Each wheel of a small pool robot turns freely on its own short axle, fixed in the wall of a plastic tray. Distances run outward from the wall's inner face.
- The tray's bore is 9.96 mm and runs from 0 to 18.4 mm.
- The wheel's hub, bored 10.3 mm, runs from 18.9 to 47.9 mm; the tyre's centre is at 38.4 mm.
- A cap closes the wheel at 52.9 mm, and inside it there is room for a retainer 17 mm across.
- Inside the tray there is room 16 mm across and 3.8 mm deep.
- Worst load: 120 N across one wheel, when the robot is set down on a corner full of water.
- The wheel must come off for service; the axle stays.
- Chlorinated water, no lubricant. We need 120,000 a year.

Chlorinated water and a bare running surface call for 316 stainless. A headed pin suits 120,000 a year: cold heading forms the 15 x 2.5 mm head from wire, and the groove is rolled, so hardly any metal is cut.

The head bears on the inside of the tray's wall, so an outward pull on the wheel cannot draw the axle out. The shank is 10 mm, a press fit of 0.04 mm in the tray. A moulded bore can vary by more than 0.04 mm, though, so with a plain shank some axles would sit loose and turn in the plastic. The shank therefore has a straight knurl, 10.2 mm over its crests, from 3 to 15 mm from the head; it is rolled like the groove, and its crests bite 0.12 mm into the wall of a 9.96 mm bore. 120 N acts 20 mm outside the tray's bore, so bending there is 2,400 N mm, or 24 MPa on a 10 mm section, which is low for this steel. An 8 mm groove starts 48.1 mm from the head and takes a standard 1 mm retaining clip, which leaves the hub 0.2 mm free there. Beyond the groove 1.7 mm of full diameter remains as its shoulder. The tip has a 0.6 mm chamfer and ends 1.4 mm short of the cap.

The part in FreeCAD (millimetres):

```python
"""Stub axle, along z, outward. z = 0 is the inner edge of the wheel's rim; the inner face of the tray's wall, where the head bears, is at AXLE_SEAT, z = -23.9."""

import math
import FreeCAD as App
import Part
from FreeCAD import Vector

DRAFT = 1.5
WALL = 3
TYRE_R = 57.5
WHEEL_X = 135.5
AXLE_Z = TYRE_R
DISH_Z = 24
AXLE_D, AXLE_HEAD_D, AXLE_HEAD_H, AXLE_L, AXLE_CHAMFER = 10, 15, 2.5, 51.5, 0.6
KNURL_D, KNURL_START, KNURL_L, KNURL_CRESTS = 10.2, 3, 12, 40  # over the crests; start from the head
CLIP_D, CLIP_T, CLIP_Z = 8, 1, DISH_Z + 0.2  # DIN 6799 8
BODY_W = 230
SEAM_Z = 67


def tan(degrees):
    return math.tan(math.radians(degrees))


def turned(points):
    """A profile of (radius, z), turned about z."""
    profile = Part.makePolygon([Vector(r, 0, z) for r, z in points + points[:1]])
    return Part.Face(profile).revolve(Vector(0, 0, 0), Vector(0, 0, 1), 360)


AXLE_SEAT = BODY_W / 2 - WALL - (SEAM_Z - AXLE_Z + AXLE_HEAD_D / 2) * tan(DRAFT) - WHEEL_X

r, tip = AXLE_D / 2, AXLE_SEAT + AXLE_L
axle = turned([(0, AXLE_SEAT - AXLE_HEAD_H), (AXLE_HEAD_D / 2, AXLE_SEAT - AXLE_HEAD_H), (AXLE_HEAD_D / 2, AXLE_SEAT), (r, AXLE_SEAT), (r, CLIP_Z), (CLIP_D / 2, CLIP_Z),
               (CLIP_D / 2, CLIP_Z + CLIP_T + 0.05), (r, CLIP_Z + CLIP_T + 0.05), (r, tip - AXLE_CHAMFER), (r - AXLE_CHAMFER, tip), (0, tip)])
# straight knurl, whose crests bite into the tray's bore
step, rise = math.pi / KNURL_CRESTS, KNURL_D / 2 - r
knurl = [(r - rise * (-1) ** k, k * step) for k in range(2 * KNURL_CRESTS)]
points = [Vector(q * math.cos(a), q * math.sin(a), AXLE_SEAT + KNURL_START) for q, a in knurl]
axle = axle.fuse(Part.Face(Part.makePolygon(points + points[:1])).extrude(Vector(0, 0, KNURL_L)))

result = axle.removeSplitter()
Part.show(result)
```
